A miniature crawler steers with a small servo on its front axle. This arm turns the servo's rotation into the push and pull of a drag link.

- Servo shaft: 12-point spline, 3.2 mm over the points and 2.7 mm at their roots, 2 mm long, with an M1.4 thread in its end for a 4 mm button-head screw (head 2.5 mm across).
- Drag link: held on a ball stud with a 2.8 mm long M1.4 thread-forming shank. The ball's centre lies 8.4 mm from the servo's axis and 5.0 mm out from the plane at the spline's root. The stud's shoulder is 2.2 mm from the ball's centre.
- Movement 45° each way.
- Servo torque 60 mN m stalled. At full lock the link pulls at a slant, which raises its force to 11 N.
- Dust and stone knocks; 20,000 a year.

At stall the ball sees 60 / 8.4 = 7.1 N with the link square to the arm, and 11 N at full lock. That is little for any plastic, so I choose plain nylon, which gives under a knock and takes formed threads well.

The stud's shoulder must stand 2.8 mm from the mounting plane. That makes the arm 2.8 mm thick, and the whole shank finds thread in a 1.1 mm hole. The arm tapers towards the ball, to a 1.6 mm radius round the stud.

The hub is 8.6 mm across and 3.5 mm thick. The spline is moulded 2 mm deep, 0.02 mm clear of the shaft all round: 60 mN m spread over 12 points gives about 7 MPa. Above it lies 1 mm of floor, on which the screw clamps, with its head partly sunk. The back is flat and is the mould's parting face; the core forms the spline.

CAD program (CadQuery, mm):

```python
"""Servo horn."""

import math
import cadquery as cq

SCREW_D = 1.4
HEAD_D = 2.5
PILOT = 1.1
CLEAR = 1.6
ENGAGED = 2 * SCREW_D
HORN_T = ENGAGED
HORN_ARM = 8.4
HORN_HUB = 8.6
HORN_SEAT = 3
HORN_SPLINE = 2


def polar(radius, angle, centre=(0, 0)):
    return (centre[0] + radius * math.cos(math.radians(angle)), centre[1] + radius * math.sin(math.radians(angle)))


def star(teeth, outer, inner):
    return [polar(inner if k % 2 else outer, k * 180 / teeth) for k in range(2 * teeth)]


def make_servo_horn():
    """On the servo's spline; it faces -x."""
    hub = (
        cq.Workplane("XY")
        .polyline([(0, 0), (0, HORN_HUB / 2), (-3.5, HORN_HUB / 2 - 0.15), (-3.5, HEAD_D / 2 + 0.3), (-HORN_SEAT, HEAD_D / 2 + 0.3), (-HORN_SEAT, 0)])
        .close()
        .revolve(360, (0, 0, 0), (1, 0, 0))
        .faces("<X")
        .edges(cq.selectors.RadiusNthSelector(-1))
        .fillet(1)
    )

    root, tip, end = 3.2, 1.6, (0, -HORN_ARM)
    lean = math.degrees(math.asin((root - tip) / HORN_ARM))
    arm = (
        cq.Workplane("YZ")
        .moveTo(*polar(root, -lean))
        .threePointArc((0, root), polar(root, 180 + lean))
        .lineTo(*polar(tip, 180 + lean, end))
        .threePointArc((0, -HORN_ARM - tip), polar(tip, -lean, end))
        .close()
        .extrude(-HORN_T)
    )

    spline = cq.Workplane("YZ").polyline(star(12, 1.62, 1.37)).close().extrude(-HORN_SPLINE)
    screw = cq.Workplane("YZ").circle(CLEAR / 2).extrude(-4)
    pilot = cq.Workplane("YZ").center(*end).circle(PILOT / 2).extrude(-4)
    return hub.union(arm).cut(spline).cut(screw).cut(pilot)


result = make_servo_horn()
```
